- Middle gear in the three-stage wheel drive of a toy robot. It takes 10:32 from the gear before it and gives 10:36 to the gear on the wheel's axle.
- Turns on a fixed steel pin, 1.5 mm across. Datum: the gear case's middle plane, square to the pin.
- Bosses round the pin end at 6.55 and 13.45 mm; the gear runs between them.
- Driven by a nylon pinion: 10 teeth, shift +0.4, from 10.7 to 13.8 mm, centre distance 10.5 mm.
- Drives a nylon wheel: 36 teeth, shift -0.4, from 7.4 to 10.4 mm, centre distance 11.5 mm.
- Module 0.5 and 20° throughout.
- Chamber round the pin: 17.3 mm across where the larger teeth run.
- 750 rpm; 4.5 N on the 36-tooth wheel's teeth when the wheels are held. Greased.
- 200,000 a year, two in each robot.

Both neighbours are nylon, so this gear is acetal: unlike plastics run together with less wear and noise. Wheel and pinion are one moulding, so no joint has to carry the torque.

The 32-tooth wheel is 2 mm wide and lies wholly within its driver's width. The 10-tooth pinion is 4.4 mm long and overlaps the 3 mm wheel it drives at both ends, so end play never shortens the contact. Over all it is 6.4 mm, with 0.25 mm free at each boss.

The pinion is shifted by +0.4 against undercut and the wheel by -0.4 to suit its mate; the centre distances stay standard. At 4.5 N over 3 mm of width the pinion's teeth are lightly loaded. The bore is 1.6 mm, 0.1 mm over the pin.

With the larger teeth at one end, the whole gear draws one way from one half of the mould, gated on the wheel's face beside the bore.

The model, in build123d:

```python
"""Second gear. z runs outward along the pin from the pinion's free end, which lies 6.8 mm from the gear case's middle plane."""

from math import acos, cos, pi, radians, sin, tan
from build123d import *

LEAD_IN = 0.3
MODULE, PRESSURE_ANGLE, SHIFT, BACKLASH = 0.5, 20, 0.4, 0.08
STAGES = [(9, 30), (10, 32), (10, 36)]  # pinion and wheel, from the motor on
PIN_D = 1.5
PIN_PLAY = 0.1
SECOND_GEAR_X = (6.8, 11.2, 13.2)
CUT = Mode.SUBTRACT
UP = (Align.CENTER, Align.CENTER, Align.MIN)


def bore(d, mouth, bottom):
    """A pin hole with a lead-in at its mouth."""
    way = Vector(bottom) - Vector(mouth)
    with BuildPart() as hole:
        with Locations(Plane(mouth, z_dir=way)):
            Cylinder(d / 2, way.length, align=UP)
            Cone(d / 2 + LEAD_IN, d / 2, LEAD_IN, align=UP)
    return hole.part


def teeth(count, shift):
    """An involute gear's outline with a tooth on +x."""
    alpha = radians(PRESSURE_ANGLE)
    pitch = MODULE * count / 2
    base, root, tip = pitch * cos(alpha), pitch - MODULE * (1.25 - shift), pitch + MODULE * (1 + shift - (0.1 if shift > 0 else 0))
    half = (pi / 2 + 2 * shift * tan(alpha) - BACKLASH / MODULE / 2) / count + tan(alpha) - alpha
    start = max(base, root)

    def point(r, tooth, flank):
        pressure = acos(min(base / r, 1))
        angle = 2 * pi * tooth / count + flank * (half - tan(pressure) + pressure)
        return r * cos(angle), r * sin(angle)

    edges = []
    for k in range(count):
        for flank in (-1, 1):
            edges.append(Edge.make_three_point_arc(*[point(r, k, flank) for r in (start, (start + tip) / 2, tip)]))
            if root < base:
                edges.append(Edge.make_line(point(root, k, flank), point(base, k, flank)))
        edges += [Edge.make_line(point(tip, k, -1), point(tip, k, 1)), Edge.make_line(point(root, k, 1), point(root, k + 1, -1))]
    return Face(Wire(edges))


wheel = STAGES[1][1]
pinion = STAGES[2][0]
xs = SECOND_GEAR_X

with BuildPart() as gear:
    extrude(teeth(pinion, SHIFT), amount=xs[1] - xs[0], dir=(0, 0, 1))
    extrude(Pos(0, 0, xs[1] - xs[0]) * teeth(wheel, -SHIFT), amount=xs[2] - xs[1], dir=(0, 0, 1))
    add(bore(PIN_D + PIN_PLAY, (0, 0, 0), (0, 0, xs[2] - xs[0])), mode=CUT)

result = gear.part
```
